If a sliding table overruns, it must hit something soft and square at each end of its bed.

Heights are from the bed's two shelves, x from its middle.
- Shelves: |x| 24 to 36.5, then a raised shoulder; open between them. M5 threads at x ±30.5, through 6 mm of aluminium.
- Two bought polyurethane bumpers, 15 across, with M4 studs 6 long, at x ±9, height 16.5. They meet the table's end face, which lies 13 to 23 above the shelves.
- The table moves 8.5 kg at 500 mm/s; the bumpers yield about 4 mm.
- A cover lies 32 above the shelves; screw heads are 5 high.
- 1,200 a year, four to a machine.

The impact holds ½ × 8.5 × 0.5² = 1.06 J. Over 4 mm of yield the peak is 2 × 1.06 / 0.004 = 530 N, at 18 mm above the shelves, the middle of the table's end face.

A plain bar across both shelves takes it: 72 × 10 × 24 mm, milled from 6061 and anodised. At 72 mm it fits between the shoulders, which are 73 apart. The 24 mm height backs the whole face of the bumpers and leaves 3 mm between screw heads and cover.

Two M5 screws run down through the bar at x ±30.5, in the middle of its thickness. The hit tips the bar about its edge, 5 mm from the screws: 530 × 18 / 5 = 1,910 N, or about 950 N a screw, which M5 carries. The bumpers' M4 threads go right through the 10 mm.

CAD program (build123d, mm):

```python
"""End stop."""

from functools import cache
from build123d import *

UP = (0, 0, 1)
FORE = (0, -1, 0)


def grid(xs, ys):
    return [(x, y) for x in xs for y in ys]


def pair(half, middle=0):
    return middle - half, middle + half


CLEAR = {3: 3.4, 4: 4.5, 5: 5.5, 6: 6.6, 8: 9}
SHELF_Z = 34
RAIL_X = 30.5
Y_BUMPERS = grid(pair(9), (50.5,))
END_STOP = (72, 10, 24)


def on_z(z, points):
    return [(x, y, z) for x, y in points]


def on_y(y, points):
    return [(x, y, z) for x, z in points]


def facing(points, out):
    return [Plane(p, z_dir=out).location for p in points]


def block(xs, ys, zs, mode=Mode.ADD):
    with Locations((min(xs), min(ys), min(zs))):
        Box(*(abs(b - a) for a, b in (xs, ys, zs)), align=Align.MIN, mode=mode)


def drilled(points, out, d, depth):
    """Holes from the points on a face whose normal is out."""
    with Locations(*facing(points, out)):
        Cylinder(d / 2, depth, align=(Align.CENTER, Align.CENTER, Align.MAX), mode=Mode.SUBTRACT)


@cache
def make_end_stop():
    """A bar across both shelves, whose tops lie at z = 34; its two bumpers, on the face y = 0, meet the table's end face."""
    width, t, height = END_STOP
    with BuildPart() as bar:
        block(pair(width / 2), (0, t), (SHELF_Z, SHELF_Z + height))
        drilled(on_z(SHELF_Z + height, grid(pair(RAIL_X), (t / 2,))), UP, CLEAR[5], height)
        drilled(on_y(0, Y_BUMPERS), FORE, 4, t)
    return bar.part


result = make_end_stop()
```
